An omni wheel carries large and small rollers in turn round its rim, so that it can slide sideways. Twelve brackets a wheel hold them, 2,400 a year. Radii are from the wheel's centre.

- **Hub:** a flat flange 5 mm inboard of the rollers' mid-plane, an M5 thread at radius 73 for each bracket, and a shoulder at radius 63.8.
- **Small roller,** on the bracket's centre line: axis at 130.5, 44 mm across, hub 32 long, on a 6 × 45 pin.
- **Large rollers,** 15° to each side: axes at 120, ends cupped 49 mm across and 11.5 deep down to the hub. Their pins have shoulders 9 mm from the roller's middle, then 6 mm ends 5 long. At radius 92 these rollers come within 8.1 mm of each other.

A kerb can press 4.3 kN on one roller, toward the wheel's centre. The ring of rollers must come apart by hand once unscrewed. Grit and water get everywhere.

Everything has to pass the 8.1 mm gap between two large rollers, so the bracket is a fork on a waist 6 mm wide. In 10 mm plate the kerb load gives the waist 4,300 / 60 = 72 MPa and the fork's floor, in bending, 2,150 × 9.5 / 115 = 178, of about 275 at yield. A load off the centre line also bends it; the neighbouring pins share that, and it needs a test.

The outline is laser cut from 6061-T6, and the pin holes are drilled and reamed in a jig. The ears are 16.5 mm from the centre line, which gives the small roller 0.5 mm of play at each end, and they reach into the cups of the large ones. The fork's floor clears the small roller by 1 mm.

The small pin is pressed into 5.98 mm holes. For the large pins one ear has a 5.98 mm hole and the other 6.05: each pin is pressed into one bracket and slips out of the next, so the ring opens by hand.

The part in CadQuery (millimetres):

```python
"""Roller bracket. A fork for one small roller. The pin of a large one is pressed into one ear and slips into the next fork, so the ring parts by hand. x is the wheel's radius."""

import math

import cadquery as cq

OMNI_R = 152.5
PAIRS = 12
BIG_R = 32.5
SMALL_R = 22
SMALL_HALF = 16
PIN_D = 6
BIG_CORE = (27.5, 17, 8.5)
END_PLAY = 0.5
FORK_HALF, BRACKET_T, BRACKET_FOOT_R, BRACKET_SCREW_R = 22.5, 10, 64, 73
FIT, PRESS = 0.05, 0.02  # play of a large pin where it slips, added to the hole; grip on a pressed pin, taken off the hole
LEAD_IN = 0.5
CLEAR = {3: 3.4, 4: 4.5, 5: 5.5, 6: 6.6, 8: 9}


def bore(d, depth, s):
    """A cutter for a large pin's bore with a lead-in, in the ear on side s."""
    return (
        cq.Workplane("XY", origin=(BIG_AXIS, -s * EAR_FACE, 0))
        .polyline([(0, 0), (d / 2 + LEAD_IN, 0), (d / 2, -s * LEAD_IN), (d / 2, -s * depth), (0, -s * depth)])
        .close()
        .revolve(360, (0, 0), (0, 1))
        .rotate((0, 0, 0), (0, 0, 1), s * STEP / 2)
    )


BIG_AXIS, SMALL_AXIS, STEP = OMNI_R - BIG_R, OMNI_R - SMALL_R, 360 / PAIRS
EAR_FACE = BIG_CORE[2] + END_PLAY
EAR_HOLES = (PIN_D + FIT, PIN_D - PRESS)

cos, sin = math.cos(math.radians(STEP / 2)), math.sin(math.radians(STEP / 2))
back = [((BIG_AXIS + u) * cos + EAR_FACE * sin, (BIG_AXIS + u) * sin - EAR_FACE * cos) for u in (-4.5, 6.5)]
ear, tip, neck = SMALL_HALF + END_PLAY, SMALL_AXIS + PIN_D, BIG_AXIS - 24
# A third number rounds that corner.
side = [(BRACKET_FOOT_R, 9, 2), (neck - 14, 9, 3), (neck - 9, 3, 3), (neck, 3, 3), (neck + 7, 18.5, 3), *back, (SMALL_AXIS - 3, FORK_HALF), (tip, FORK_HALF, 2), (tip, ear),
        (SMALL_AXIS - SMALL_R - 1, ear, 2)]
outline = [*side, *[(p[0], -p[1], *p[2:]) for p in side[::-1]]]

bracket = (
    cq.Workplane("XY", origin=(0, 0, -BRACKET_T / 2))
    .polyline([p[:2] for p in outline])
    .close()
    .extrude(BRACKET_T)
)
for u, v, size in (p for p in outline if len(p) == 3):
    bracket = bracket.edges(cq.selectors.NearestToPointSelector((u, v, 0))).fillet(size)

small_pin = cq.Workplane("XZ", origin=(SMALL_AXIS, FORK_HALF, 0)).circle((PIN_D - PRESS) / 2).extrude(2 * FORK_HALF)
bracket = bracket.cut(small_pin)
for s, d in zip((-1, 1), EAR_HOLES):
    bracket = bracket.cut(bore(d, 10, s))
bracket = bracket.faces(">Z").workplane(origin=(BRACKET_SCREW_R, 0, 0)).hole(CLEAR[5])

result = bracket
```
